A mower hangs from the rear ends of two lift arms, upright steel plates 12 mm thick and about 85 mm deep, whose inner faces are 306 mm apart and which are joined by a 60 mm square cross tube. When the raised mower hangs on a 15° side slope with 130 kg of payload, each arm is pushed sideways with 550 N at a point 467 mm behind the tube's rear face, and bends about its thin direction. Design the piece that stiffens the corner between arm and tube, one per arm and 50 a year, and leave the middle 110 mm between the arms free for the lifting gear.

Alone, the arm would bend where it meets the tube: 550 × 467 / 2,000 mm³ = 128 MPa in every side push. A flat triangular plate lying in the corner, welded to the arm and the tube, carries that load into the tube.

I let it run 175 mm along the arm, which shortens the free length to 292 mm and brings the stress at its end down to about 75 MPa. Along the tube it runs 95 mm, which keeps clear of the lifting gear.

It is 6 mm S355, laser-cut and tumbled. Both tips end in 12 mm flats instead of points, so that the weld has metal to end on. The inner corner is cut off by 8 mm to pass over the weld between arm and tube.

CAD program (CadQuery, mm):

```python
"""Arm gusset."""

import cadquery as cq

ARM_GUSSET = (95, 175, 6)  # across, along the arm, thick

across, along, t = ARM_GUSSET
gusset = (
    cq.Workplane("XY")
    .polyline([(-8, 0), (-across, 0), (-across, -12), (-12, -along), (0, -along), (0, -8)])
    .close()
    .extrude(t / 2, both=True)
)

result = gusset
```
